Between motor and output in a robot vacuum cleaner's gear trains, this double gear takes the first reduction and passes it on. All heights are from the motor's face. It turns freely on a fixed 2.0 mm steel pin, 13.0 mm from the motor's shaft, between shoulders at 2.15 and 7.65 mm. A 12-tooth pinion, module 0.5, 20 degrees, shift +0.3, drives it from 2.0 to 4.6 mm. It drives a 40-tooth wheel of the same module, shift -0.3, from 4.7 to 6.7 mm, on a pin another 13.0 mm away. The pinion brings up to 3.7 mN·m at about 7,000 rpm. The closed case gets no service, and 400,000 gears are needed a year.

The neighbours fix both sets of teeth: a 40-tooth wheel with shift -0.3, and a 12-tooth pinion with shift +0.3, which keeps its teeth from being undercut. Moulded in one piece, they need no joint to carry the torque.

I choose acetal because it slides well on the steel pin without a bush. The bore is 2.15 mm, so it stays free on the 2.0 pin.

The wheel is 2 mm wide, from 2.3 to 4.3 mm, and passes 0.4 mm under the next wheel, which overlaps it. The whole gear is 5.2 mm long in 5.5 mm of room, which leaves 0.3 mm of end play.

The small teeth carry most. The torque is 3.7 × 40/12 × 0.9 = 11 mN·m, and the force 11 / 3 = 3.7 N. With a form factor of 0.25 that makes 3.7 / (2 × 0.5 × 0.25) = 15 MPa, well within acetal's strength.

The part in CadQuery (millimetres):

```python
"""First cluster gear. Z = 0 is the wheel's face toward the motor, 2.3 mm from the motor's face; Z points away from the motor."""

import math
import cadquery as cq

MODULE = 0.5
SHIFT = 0.3
BACKLASH = 0.06
PINION_TEETH = 12
CLUSTER_TEETH = 40
LEVELS = ((2.3, 4.3), (4.7, 6.7), (7.1, 9.6), (10, 14))  # each stage's wheel, from the motor's face
OVERHANG = 0.3
PIN_D = 2
PIN_PLAY = 0.15


def polar(radius, degrees):
    return radius * math.cos(math.radians(degrees)), radius * math.sin(math.radians(degrees))


def gear(teeth, module, shift, phase=0):
    """Involute outline, 20 degrees; phase 0 has a tooth on +x, phase 0.5 a gap."""
    pressure, pitch = math.radians(20), module * teeth / 2
    base, root, tip = pitch * math.cos(pressure), pitch + module * (shift - 1.25), pitch + module * (shift + (0.95 if shift > 0 else 1))
    involute = lambda angle: math.tan(angle) - angle
    thick = module * (math.pi / 2 + 2 * shift * math.tan(pressure)) - BACKLASH / 2
    half = lambda r: math.degrees(thick / (2 * pitch) + involute(pressure) - involute(math.acos(min(base / r, 1))))
    middle = (base + tip) / 2
    outline = cq.Workplane("XY")
    for k in range(teeth):
        at = (k + phase) * 360 / teeth
        foot = polar(root, at - half(root))
        outline = outline.lineTo(*foot) if k else outline.moveTo(*foot)
        outline = (
            outline.lineTo(*polar(base, at - half(base)))
            .threePointArc(polar(middle, at - half(middle)), polar(tip, at - half(tip)))
            .lineTo(*polar(tip, at + half(tip)))
            .threePointArc(polar(middle, at + half(middle)), polar(base, at + half(base)))
            .lineTo(*polar(root, at + half(root)))
        )
    return outline.close()


CLUSTER_L = LEVELS[2][1] - LEVELS[1][0] + OVERHANG
wheel_width = LEVELS[0][1] - LEVELS[0][0]
bore = PIN_D + PIN_PLAY

wheel = gear(CLUSTER_TEETH, MODULE, -SHIFT, 0.5).extrude(wheel_width)
pinion = gear(PINION_TEETH, MODULE, SHIFT).extrude(CLUSTER_L)

# A cored hole with a lead-in at its mouth
result = (
    wheel.union(pinion)
    .faces("<Z")
    .workplane(origin=(0, 0, 0))
    .cskHole(bore, bore + 2 * 0.3, 90)
)
```
